The body of a fringe projector: it holds lens, grating unit and fold mirror in line. Datum: z along the beam, 0 at the mirror; y up; angles from x.

- Post below: 40 × 40 head at z −153, 64.5 mm under the axis. M5 threads at x ±15, z −168; 5 mm dowels, 4 proud, at x ±15, z −138. The M5 screws are driven from above, through the barrel.
- Lens board: 119.9 mm diameter, front face z −144, three radial M4 at 40°, 220°, 320°, z −149. Its M4 focus screw, head 7 mm, comes in at 68°, z −124.
- Grating unit: 119.95 mm spigot, 8 long, seat at z −216, four M4 on a 127.5 mm circle, at 45° and every 90° on.
- Mirror, about 1 kg: two 11 mm rods at radius 64, −35° and 145°, each with an M4 screw, from z −61.
- It passes a 144 mm wall hole at z −211 to −196 without touching.
- No stray light. 60 a year.

Everything here must share one axis, so the barrel is turned from thick 6061 tube and anodised black against stray light.

From the rear the bore is 120 mm, for the grating unit's spigot and the lens board. At z −144 it steps to 110 mm, and the board stops on that step.

The outside is 135 mm, which leaves 4.5 mm all round in the wall hole. Toward the mouth it widens to 145 mm: the rods' seats reach out to 69.6 mm radius and would break through a 135 mm tube.

A flat milled 64.5 mm below the axis sits on the post. The dowels enter where the bore is 110 mm and the wall thick enough for 5 mm deep holes. The flat runs on to z −131, 2 mm past the post's front face, because beyond it the tube hangs up to 3 mm lower. A flat that ends level with that face, at z −133, leaves no gap: a post whose front face lies 5.1 mm ahead of its dowels' axes, not 5, then keeps the barrel from sitting down over them. A 42 × 20 mm opening on top lets the post's screws and their driver in; two M3 threads beside it take a cover. The focus hole is 7.5 mm, so the screw's head can dip in until its tip clamps the lens.

The model, in CadQuery:

```python
"""Barrel."""

from math import cos, radians, sin
import cadquery as cq

PY = (0, 1, 0)
NY = (0, -1, 0)
PZ = (0, 0, 1)
NZ = (0, 0, -1)
PITCH = {2: 0.4, 2.5: 0.45, 3: 0.5, 4: 0.7, 5: 0.8, 6: 1, 8: 1.25}  # ISO 261 coarse threads
CLEAR = {2: 2.4, 2.5: 2.9, 3: 3.4, 4: 4.5, 5: 5.5, 6: 6.6, 8: 9}  # ISO 273 clearance holes
SPOT_FACE = {2: 4.4, 2.5: 5, 3: 6.5, 4: 8, 5: 10, 6: 11}
SUNK_HEAD = 2.24  # ISO 10642 head, in diameters
LEAD_IN = 0.5


def sind(angle):
    return sin(radians(angle))


def cosd(angle):
    return cos(radians(angle))


def polar(radius, angle):
    return radius * cosd(angle), radius * sind(angle)


def facing(way, x, y, z):
    """A place on a face whose outward normal is way."""
    return cq.Plane(origin=(x, y, z), normal=way)


def circle_of(radius, angles, z, way=PZ):
    return [facing(way, *polar(radius, a), z) for a in angles]


def radial(radius, angle, z):
    return facing((*polar(1, angle), 0), *polar(radius, angle), z)


POST_S = 40
POST_PITCH = 15
FOLD_ANGLE = 35
BARREL_D, MOUTH_D, MOUTH_BORE, BARREL_BORE = 135, 145, 110, 120
BARREL_REAR = -216
CONE_Z = (-120, -103)
MOUTH_Z = -57
FIXED_POST_X, BARREL_FLAT, BARREL_SEAT = -153, 64.5, 59.3
FLAT_GAP = 2  # from the post's front face to the end of the flat
POST_PIN_PROUD = 4
POST_PIN_SLIP = 5.03
HATCH_Z = -163
HATCH_SCREW_ARC = 24
HATCH_SCREW_PITCH = 15
OPENING_Z, OPENING_L, OPENING_W = -166, 20, 42
BULKHEAD_Z = -149
BULKHEAD_T = 10
BULKHEAD_ANGLES = (220, 320, 40)
FOCUS_Z = -124
FOCUS_ANGLE = 68
FOCUS_HOLE = 7.5
REAR_SCREW_ANGLES = range(45, 360, 90)
ROD_D = 11
ROD_R = 64
ROD_IN = 4
C = LEAD_IN
BULKHEAD_FACE = BULKHEAD_Z + BULKHEAD_T / 2
BARREL_SECTION = [(BARREL_BORE, BARREL_REAR, C), (BARREL_D, BARREL_REAR, C), (BARREL_D, CONE_Z[0]), (MOUTH_D, CONE_Z[1]), (MOUTH_D, MOUTH_Z, 0.8), (MOUTH_BORE, MOUTH_Z, 0.8),
                  (MOUTH_BORE, BULKHEAD_FACE), (BARREL_BORE, BULKHEAD_FACE)]


def drilled(body, places, d, depth):
    for place in places:
        body = body.cut(cq.Workplane(place).circle(d / 2).extrude(-depth))
    return body


def tapped(body, places, d, depth):
    """A blind thread, with the core hole running on under it."""
    body = drilled(body, places, d, depth)
    return drilled(body, places, d - PITCH[d], depth + 2.5 * PITCH[d])


def sunk(body, places, d, head):
    for place in places:
        cone = cq.Solid.makeCone(head / 2, d / 2, (head - d) / 2, pnt=place.origin, dir=place.zDir * -1)
        body = body.cut(cq.Workplane(obj=cone))
    return body


def countersunk(body, places, d, depth):
    body = drilled(body, places, CLEAR[d], depth)
    return sunk(body, places, CLEAR[d], SUNK_HEAD * d)


def counterbored(body, places, d, sink, depth):
    body = drilled(body, places, CLEAR[d], depth)
    return drilled(body, places, SPOT_FACE[d], sink)


def block(x, y, z):
    """A box between two x, two y and two z."""
    size = (abs(x[1] - x[0]), abs(y[1] - y[0]), abs(z[1] - z[0]))
    return cq.Workplane("XY").box(*size).translate((sum(x) / 2, sum(y) / 2, sum(z) / 2))


def section_points(section):
    """(radius, z) round a turned section, with its chamfers."""
    plain, points = [cq.Vector(p[0] / 2, p[1]) for p in section], []
    for i, p in enumerate(section):
        if len(p) == 2:
            points.append(plain[i])
        else:
            points += [plain[i] + (plain[k % len(plain)] - plain[i]).normalized() * p[2] for k in (i - 1, i + 1)]
    return [(p.x, p.y) for p in points]


def turned(section):
    return cq.Workplane("XZ").polyline(section_points(section)).close().revolve(360, (0, 0), (0, 1))


def hatch_screws(radius):
    return [radial(radius, 90 + HATCH_SCREW_ARC, HATCH_Z + s * HATCH_SCREW_PITCH / 2) for s in (-1, 1)]


barrel = turned(BARREL_SECTION)
barrel = barrel.cut(block((-POST_S, POST_S), (-MOUTH_D, -BARREL_FLAT), (BARREL_REAR, FIXED_POST_X + POST_S / 2 + FLAT_GAP)))  # sits on the post

opening = (
    cq.Workplane("XZ", origin=(0, BARREL_D / 2, OPENING_Z))
    .rect(OPENING_W, OPENING_L)
    .extrude(BARREL_D / 4)
    .edges("|Y")
    .fillet(5)
)
barrel = barrel.cut(opening)

post_screws = [facing(PY, s * POST_PITCH, -BARREL_SEAT + 5, FIXED_POST_X - POST_PITCH) for s in (-1, 1)]
barrel = counterbored(barrel, post_screws, 5, 5, BARREL_D / 4)
post_pins = [facing(NY, s * POST_PITCH, -BARREL_FLAT, FIXED_POST_X + POST_PITCH) for s in (-1, 1)]
barrel = drilled(barrel, post_pins, POST_PIN_SLIP, POST_PIN_PROUD + 1)

barrel = drilled(barrel, hatch_screws(BARREL_D / 2), 3, 10)
barrel = countersunk(barrel, [radial(BARREL_D / 2, a, BULKHEAD_Z) for a in BULKHEAD_ANGLES], 4, 9)
# the screw's head goes in, so that its tip clamps the lens
barrel = drilled(barrel, [radial(BARREL_D / 2, FOCUS_ANGLE, FOCUS_Z)], FOCUS_HOLE, 14)
barrel = tapped(barrel, circle_of((BARREL_D + BARREL_BORE) / 4, REAR_SCREW_ANGLES, BARREL_REAR, NZ), 4, 10)

rods = circle_of(ROD_R, (-FOLD_ANGLE, 180 - FOLD_ANGLE), MOUTH_Z)
barrel = drilled(barrel, rods, ROD_D + 0.1, ROD_IN)
barrel = tapped(barrel, rods, 4, ROD_IN + 11)

result = barrel
```
